This fork carries the wrist of wire-driven forceps at the end of a Ø30 tube. Measure from the tube's end, toward the jaws. The tube is bored to Ø27.2 for 10.5 mm, with holes for M2.5 screws 4 mm inside its end at 180° and 240°. A plug that holds six wire sheaths fits a Ø22 bore from the tube's side, and a Ø2.5 pin at 0°, 7.7 mm inside the end, fixes its angle. Two Ø4 pins cross the fork along the line from 0° to 180°: one 30 mm long at 43 mm, and the pitch pin, 24 mm long, at 72 mm. Each carries a row of pulleys of Ø15.2, 15.8 mm wide in all. The wrist swings 90° both ways about the pitch pin, and its nearest cross face passes 21 mm from it. Of the six wires three pull at a time, by up to 175 N each at their drives and by less here, after the sheaths' friction; the other three hold up to 30 N each. Twenty a year, indoors.

Most of the part is round and coaxial with the tube, so it is turned and bored from 7075-T6; the fork is then milled from the side, and it is anodised.

The spigot is Ø27.16 and 10 mm long. The Ø22 bore leaves it a 2.6 mm wall, in which the M2.5 screws find their thread. The bore runs on into the fork, so the wires pass straight through.

The fork's gap is 16 mm, which leaves the pulleys 0.1 mm a side. From 64 mm on, flats at ±12 mm make cheeks 4 mm thick that match the 24 mm pitch pin. Both cheeks are reamed in line to 3.99 mm, so the pins are pressed in. Even if the sheaths had no friction, the wires would load the pitch pin with 3 × 175 + 3 × 30 = 615 N, and 615 N / (2 × 3.4 × 4 mm²) = 23 MPa, which is little for 7075-T6.

The tips end 11 mm past the pitch pin. Their chamfered corners lie 16.5 mm from it, and clear the swinging wrist by 4.5 mm.

The part in CadQuery (millimetres):

```python
"""Proximal clevis."""

import cadquery as cq

LEAD = 0.3  # lead-in chamfer
PRESS = 0.02
PLAY = 0.04
SHAFT_D = 30
SHAFT_BORE = 27.2
SHAFT_SCREWS = (180, 240)
SEAM_AT, FORK_AT, GUIDE_AT, FLAT_AT, PITCH_AT, FORK_END = 240, 269, 283, 304, 312, 323
CLEVIS_SPIGOT, CLEVIS_BORE, FORK_W, CHEEK_FLAT, PIN_D = 10, 22, 16, 12, 4
CLEVIS_SCREW_AT = SEAM_AT - 4
PIN_SPOT = (7, 0.6)  # spot faces round the ends of the pins
ANCHOR_PIN = (2.5, 6)
ANCHOR_PIN_AT = 2.3


def hole(x, z, d, depth):
    """A cutter that goes in toward the axis from radius x."""
    return cq.Workplane("YZ", origin=(x, 0, z)).circle(d / 2).extrude(-depth)


def proximal_clevis_section():
    """z = 0 lies on the end of the shaft."""
    r, bore = SHAFT_D / 2, CLEVIS_BORE / 2
    spigot, end, floor = (SHAFT_BORE - PLAY) / 2, FORK_END - SEAM_AT, FORK_AT - SEAM_AT + 3.5
    return [
        (0, end),
        (r - 0.5, end),
        (r, end - 0.5),
        (r, LEAD),
        (r - LEAD, 0),
        (spigot, 0),
        (spigot, -CLEVIS_SPIGOT + LEAD),
        (spigot - LEAD, -CLEVIS_SPIGOT),
        (bore + LEAD, -CLEVIS_SPIGOT),
        (bore, -CLEVIS_SPIGOT + LEAD),
        (bore, floor),
        (0, floor),
    ]


pins = (SHAFT_D / 2, GUIDE_AT - SEAM_AT), (CHEEK_FLAT, PITCH_AT - SEAM_AT)

clevis = cq.Workplane("XZ").polyline(proximal_clevis_section()).close().revolve(360, (0, 0, 0), (0, 1, 0))

fork = cq.Workplane("XY").box(FORK_W, 2 * SHAFT_D, 100).edges("|Y").fillet(3.2)
clevis = clevis.cut(fork.translate((0, 0, FORK_AT - SEAM_AT + 50)))

cheek = cq.Workplane("XY").box(20, 2 * SHAFT_D, 40).edges("|Y").fillet(3.2)
for way in (1, -1):
    clevis = clevis.cut(cheek.translate((way * (CHEEK_FLAT + 10), 0, FLAT_AT - SEAM_AT + 20)))

for x, z in pins:
    spot = hole(x, z, *PIN_SPOT)
    clevis = clevis.cut(spot).cut(spot.rotate((0, 0, 0), (0, 0, 1), 180))

for x, z in pins:
    clevis = clevis.copyWorkplane(cq.Workplane("YZ", origin=(x - PIN_SPOT[1], 0, z))).cskHole(
        PIN_D - 0.01, PIN_D - 0.01 + 2 * LEAD, 90
    )

# The screws at the back of the shaft.
screw = hole(SHAFT_D / 2, CLEVIS_SCREW_AT - SEAM_AT, 2.5, 6)
for angle in SHAFT_SCREWS:
    clevis = clevis.cut(screw.rotate((0, 0, 0), (0, 0, 1), angle))

# The pin's outer end, which the shaft covers, is measured from the end of the clevis's spigot.
clevis = clevis.cut(
    hole(SHAFT_BORE / 2 - 0.2 + 1, ANCHOR_PIN_AT - CLEVIS_SPIGOT, ANCHOR_PIN[0] - PRESS, ANCHOR_PIN[1])
)

result = clevis
```
